Cooling air for a drone's electronics comes in through the upper skin, in rain too. This part must part the water from the air. 150 a year.

Datum: x left of the centre line, y aft from the spinner's tip, z up from the propeller's axis.
- Air enters by three 12 mm holes in the skin, at y 292, 308 and 324, about x 114, z 34. The skin is 1.6 mm thick and slopes down outboard.
- Clean air leaves aft, past a circuit board that lies further inboard and lower.
- A foam filter, 22 wide, 24 high and 10 mm thick, stands at x 101.5, z 26, behind y 358. Fingers pull it out aft through a hatch.
- Water leaves by a hose, 4 mm in outside diameter, that starts at x 96, y 290, z −16.
- Keep outboard of x 80, where the hatch's frame ends.

Air that turns sharply drops its water. So the part is a box under the holes, open at the top: the air strikes the inner wall, passes under a baffle at y 336 and only then reaches the filter.

The gap under the baffle is about 560 mm² and the window to the filter 19 × 21 = 399 mm². Both exceed the 339 mm² of the three inlet holes, so neither throttles the flow.

The floor falls 8 mm forward, to a spout with a 3 mm bore at the low end. The outer wall leans outward by 26°, so that the box is wide enough at the top to take in the holes.

The hose is bonded into a socket in the spout's lower end, 4.2 mm wide and 5 mm deep. So the spout is 7 mm outside and reaches down to z −21, and the hose starts at z −16. A plain spout, 5 mm outside with the 3 mm bore, wouldn't hold the 4 mm hose: this is 1 mm too wide for the bore, and narrower than the spout that it would have to go over. Water could then run among the electronics.

The filter's pocket is 1 mm smaller than the foam in width and height, which holds it without a clip.

Sintered PA12 makes box, baffle, spout and pocket in one piece. The walls are 1.4 mm thick, round the hose's socket too, round the pocket 1.7 mm and round the spout's bore 2 mm. A moulded one would need a slide for the pocket and a tool that 150 a year hardly repay. A flange bonds it under the skin.

The model, in FreeCAD:

```python
"""Water trap. The air from the skin's holes strikes its inner wall, passes under a baffle and leaves aft, past the circuit board, through a filter; the water runs overboard."""

import math
import FreeCAD as App
import Part
from FreeCAD import Vector

BOND = 0.1  # glue line
SLIP = 0.2  # play of a printed hole
POD = [
    (70, 36, -39, 42, 0, 2, 2),
    (78, 45, -45, 45, 0, 2, 2),
    (100, 70, -59, 49, 5, 2.3, 2),
    (140, 97, -76, 53, 11, 2.9, 2.1),
    (200, 110, -86, 59, 17, 3.6, 2.2),
    (270, 121, -89, 64, 26, 4.4, 2.3),
    (400, 133, -90, 76, 37, 5.5, 2.3),
    (520, 137, -88, 86, 42, 6, 2.3),
    (680, 138, -87, 94, 45, 6, 2.3),
    (890, 135, -86, 86, 44, 6, 2.3),
    (1050, 112, -88, 62, 28, 6, 2.3),
    (1250, 76, -94, 18, 13, 5, 2.3),
    (1460, 47, -102, -52, 4, 4, 2.4),
    (1540, 39, -103, -58, 3, 3, 2.4),
    (1600, 30, -103, -73, 2, 2.5, 2.2),
    (1660, 14, -101, -93, 1, 2, 2),
]
POD_WALL = 1.6
DECK_LEAN = 3  # draft of the deck's sides
NOSE_Y, FIREWALL_Y, POD_END = 78, 270, 1460
TRAP_YS, TRAP_XS, TRAP_FLOOR, TRAP_WALL, TRAP_LEAN = (280, 358), (88, 104), (-10, -2), 1.4, 26  # the water trap under the skin's holes: z of its floor at both ends, lean of its outer wall
TRAP_BAFFLE, TRAP_FILTER, FILTER_AT, TRAP_FLANGE = (336, 22), (22, 24, 10), (101.5, 26), (4, 18)  # y, z of its edge; size; x, z; width and lowest z
TRAP_DRAIN = (96, 290)
TRAP_HOSE, TRAP_SOCKET = 4, 5  # the drain's hose: outside diameter, and how deep it is bonded into the spout
FILTER_SQUEEZE = 1
SPAR_Y = 715
WING_Z = 17.5
INCIDENCE = 3.5


def brick(xs, ys, zs):
    """A block between those x, y and z."""
    low = [min(v) for v in (xs, ys, zs)]
    return Part.makeBox(*(abs(v[1] - v[0]) for v in (xs, ys, zs)), Vector(*low))


def peg(place, d, z0, z1):
    """A cylinder on the z axis of a place."""
    return Part.makeCylinder(d / 2, z1 - z0, place + Vector(0, 0, z0))


def both(size):
    return -size, size


def polar(r, degrees):
    return r * math.cos(math.radians(degrees)), r * math.sin(math.radians(degrees))


def smooth(points):
    curve = Part.BSplineCurve()
    curve.interpolate(Points=[Vector(*p) for p in points], Parameters=[float(k) for k in range(len(points))])
    return curve.toShape()


def closed(*curves):
    """A wire through smooth runs of points, with straight lines between them."""
    edges = []
    for curve, following in zip(curves, curves[1:] + curves[:1]):
        edges.append(smooth(curve))
        if math.dist(curve[-1], following[0]) > 1e-6:
            edges.append(Part.LineSegment(Vector(*curve[-1]), Vector(*following[0])).toShape())
    return Part.Wire(edges)


WING = App.Placement(Vector(0, SPAR_Y, WING_Z), App.Rotation(Vector(1, 0, 0), -INCIDENCE))
PARTING = [(0, 0), (NOSE_Y + 40, 0), (FIREWALL_Y, 5), *((p.y, p.z) for p in (WING.multVec(Vector(0, -100, 0)), WING.multVec(Vector(0, 200, 0)))), (POD_END, -78), (1700, -101)]


def parting(y, blend=20):
    """Height of the seam between hull and deck; along the wing it lies in the chord plane."""
    slopes = [(b[1] - a[1]) / (b[0] - a[0]) for a, b in zip(PARTING, PARTING[1:])]
    ramp = lambda run: max(run, 0) if abs(run) > blend else (run + blend) ** 2 / (4 * blend)
    return sum((after - before) * ramp(y - knee[0]) for before, after, knee in zip(slopes, slopes[1:], PARTING[1:]))


def pod_row(y):
    """The pod's sizes at y, on curves that pass through the rows and never overshoot them."""
    k = min(max(sum(row[0] <= y for row in POD) - 1, 0), len(POD) - 2)
    rate = lambda i, c: (POD[i + 1][c] - POD[i][c]) / (POD[i + 1][0] - POD[i][0])

    def slope(i, c):
        p, q = rate(max(i - 1, 0), c), rate(min(i, len(POD) - 2), c)
        return 2 * p * q / (p + q) if p * q > 0 else 0

    h = POD[k + 1][0] - POD[k][0]
    t = (y - POD[k][0]) / h
    return [(1 + 2 * t) * (1 - t) ** 2 * POD[k][c] + t * (1 - t) ** 2 * h * slope(k, c) + t * t * (3 - 2 * t) * POD[k + 1][c] + t * t * (t - 1) * h * slope(k + 1, c) for c in range(1, 7)]


def pod_point(y, side, angle, inset=0):
    """x and z on the left of the deck (side 1) or hull (-1), inset under the skin; angle is 0 at the seam and 90 on the centre line."""

    def skin(y, angle):
        half, keel, crown, lean, below, above = pod_row(y)
        top, lean, power = (crown, DECK_LEAN, above) if side > 0 else (keel, lean, below)
        u, r = polar(1, angle)
        swell = (abs(u) ** power + abs(r) ** power) ** (-1 / power)
        return complex((half - lean * r * swell) * u * swell, parting(y) + (top - parting(y)) * r * swell)

    here, along = skin(y, angle), skin(y, angle + 0.01) - skin(y, max(angle - 0.01, 0))
    outward = along / abs(along) * -1j * side
    taper = ((skin(y + 2, angle) - skin(y - 2, angle)) / 4 / outward).real
    point = here - outward * inset * math.hypot(1, taper)
    if angle == 0:
        point += along * (here.imag - point.imag) / along.imag
    return point.real, point.imag


def pod_curve(y, side, inset=0, gap=0, steps=16):
    """Points across the deck or hull, from the left seam to the right one."""
    rim = min(pod_point(y, s, 0, inset)[0] for s in both(1)), parting(y) + side * gap
    left = [rim, *(pod_point(y, side, 90 * k / steps, inset) for k in range(1, steps + 1))]
    return [(x, y, z) for x, z in left] + [(-x, y, z) for x, z in left[-2::-1]]


def stations(y0, y1):
    count = max(4, math.ceil((y1 - y0) / (10 if y0 < NOSE_Y + 20 else 24)))
    return [y0 + (y1 - y0) * k / count for k in range(count + 1)]


def pod_body(y0, y1, inset=0):
    return Part.makeLoft([closed(pod_curve(y, 1, inset), pod_curve(y, -1, inset)[::-1]) for y in stations(y0, y1)], True, False, False, 8)


def pod_shell(side, y0, y1, outer, inner):
    """A layer of the deck or hull between two depths under the skin."""
    return Part.makeLoft([closed(pod_curve(y, side, outer, gap=BOND / 2), pod_curve(y, side, inner, gap=BOND / 2)[::-1]) for y in stations(y0, y1)], True, False, False, 8)


INSIDE = POD_WALL + BOND


def trap_room(inset):
    """The water trap's box, so far under its outside; its floor falls toward the drain."""
    run, rise = polar(90, 90 - TRAP_LEAN)
    inner, outer = TRAP_XS[0] + inset, TRAP_XS[1] - inset * 90 / rise

    def section(y, floor):
        corners = [(inner, floor), (outer + (floor - TRAP_FLOOR[0]) * run / rise, floor), (outer + run, TRAP_FLOOR[0] + rise), (inner, TRAP_FLOOR[0] + rise)]
        return Part.makePolygon([Vector(x, y, z) for x, z in corners + corners[:1]])

    return Part.makeLoft([section(y + side * inset, floor + inset) for y, side, floor in zip(TRAP_YS, (1, -1), TRAP_FLOOR)], True, True)


def filter_brick(half_width, half_height, y0, y1):
    """A block centred on the filter, between two distances aft of the trap's end."""
    x, z = FILTER_AT
    return brick((x - half_width, x + half_width), (TRAP_YS[1] + y0, TRAP_YS[1] + y1), (z - half_height, z + half_height))


TRAP_SPOUT = Vector(*TRAP_DRAIN, TRAP_FLOOR[0] - 6)

span, (width, high, thick) = (TRAP_YS[0] - 8, TRAP_YS[1] + 8), TRAP_FILTER
trap = trap_room(0).common(pod_body(*span, INSIDE + 0.5))
flange = pod_shell(1, *span, INSIDE, INSIDE + TRAP_WALL).common(brick((TRAP_XS[0] - TRAP_FLANGE[0], 150), (TRAP_YS[0] - TRAP_FLANGE[0], TRAP_YS[1] + TRAP_FLANGE[0]), (TRAP_FLANGE[1], 100)))
trap = trap.fuse(flange).removeSplitter()
trap = trap.fuse(peg(TRAP_SPOUT, TRAP_HOSE + SLIP + 2 * TRAP_WALL, -TRAP_SOCKET, 8)).removeSplitter()

baffle = brick(both(150), (TRAP_BAFFLE[0], TRAP_BAFFLE[0] + TRAP_WALL), (TRAP_BAFFLE[1], 100))
trap = trap.cut(trap_room(TRAP_WALL).cut(baffle))
trap = trap.cut(peg(TRAP_SPOUT, TRAP_HOSE - 1, -1, 11))
trap = trap.cut(peg(TRAP_SPOUT, TRAP_HOSE + SLIP, -TRAP_SOCKET - 1, 0))

trap = trap.fuse(filter_brick(width / 2 + 1.2, high / 2 + 1.2, -1, thick)).removeSplitter()
trap = trap.cut(filter_brick(width / 2 - FILTER_SQUEEZE / 2, high / 2 - FILTER_SQUEEZE / 2, 0, thick))
trap = trap.cut(filter_brick(width / 2 - 1.5, high / 2 - 1.5, -TRAP_WALL - 1, 1))

result = trap.removeSplitter()
Part.show(result)
```
